Liquid from broken flasks falls on to this lid, which must keep it out of a drive well and still come off for service. The well's rim is a rectangle 680 x 478 mm inside and 3 mm thick. Take its centre and top edge as datum. A soft seal on the rim stands 5 mm high and should be squeezed to 4 mm, and it reaches 2 mm outside the rim. Four posts with M6 threads end 4 mm up, at x ±215 and y -145 and +216. Their screws come with PTFE sealing washers, 12 mm across and 1 mm thick. Three fixed necks of 58 mm diameter rise through the lid at (0, -6) and (±280, -184), each sealed by a rubber ring that snaps into a 64 mm hole. The floor outside is only 5.8 mm below the rim at the front, and a weight swings 26 mm above the rim. Water and 70% ethanol are used for cleaning. 600 are made a year.

A flat lid would let drops creep under its edge to the seal, so this is a shallow tray turned upside down. It is 1.5 mm 304, laser-cut, bent on four sides, polished and passivated.

The skirts stand 10 mm outside the well's inner face, measured to their middle. That leaves about 4 mm to the seal. They reach 3 mm below the rim's top, so drops fall outside it, and they still clear the floor by about 2.8 mm at the front. The skirts stop short of the corners, so each bends freely and no corner weld is needed.

The underside rests on the four posts, and their height sets the seal's squeeze, not the screws' torque. The M6 screws get 7 mm holes, which allow for the posts' scatter. The PTFE washers under the screws' heads seal these holes. Three 64 mm holes take the necks' rubber rings.

The model, in CadQuery:

```python
"""Basin cover. Sheds spills into the basin, and comes off for work on the drive.

The well's centre lies at x = 0, y = 289; z = 0 is the lid's underside, 4 mm above the rim's top.
"""

import cadquery as cq

PAN = 1.5
NOTCH_Y = (160, 521)
WELL = (680, 478)
WELL_Y = 289
COVER_LAP = 10
SKIRT = 7
AXIS_Y = 283
CRANKS = [(0, AXIS_Y), (-280, 105), (280, 105)]
PLATE_BOLT_X, PLATE_BOLT_Y = 215, -16
PLATE_BOLTS = [(s * PLATE_BOLT_X, y + PLATE_BOLT_Y) for s in (-1, 1) for y in NOTCH_Y]
HOUSING_D = 58
BASIN_HOLE = HOUSING_D + 6


def bent(width, length):
    """Sheet along Y with a skirt bent down at each side, width between the skirts' middles."""
    outer = (
        cq.Workplane("XY")
        .box(width + PAN, length, SKIRT + PAN, centered=(True, True, False))
        .edges("|Y and >Z")
        .fillet(2 * PAN)
    )
    inner = (
        cq.Workplane("XY")
        .box(width - PAN, length, SKIRT, centered=(True, True, False))
        .edges("|Y and >Z")
        .fillet(PAN)
    )
    return outer.cut(inner).translate((0, 0, -SKIRT))


x, y = WELL[0] / 2 + COVER_LAP, WELL[1] / 2 + COVER_LAP
cover = (
    bent(2 * x, 2 * (y - 4))
    .union(bent(2 * y, 2 * (x - 4)).rotate((0, 0, 0), (0, 0, 1), 90))
    .translate((0, WELL_Y, 0))
)

top = cq.Workplane("XY", origin=(0, 0, PAN))
cover = cover.copyWorkplane(top).pushPoints(CRANKS).hole(BASIN_HOLE)
cover = cover.copyWorkplane(top).pushPoints(PLATE_BOLTS).hole(7)

result = cover
```
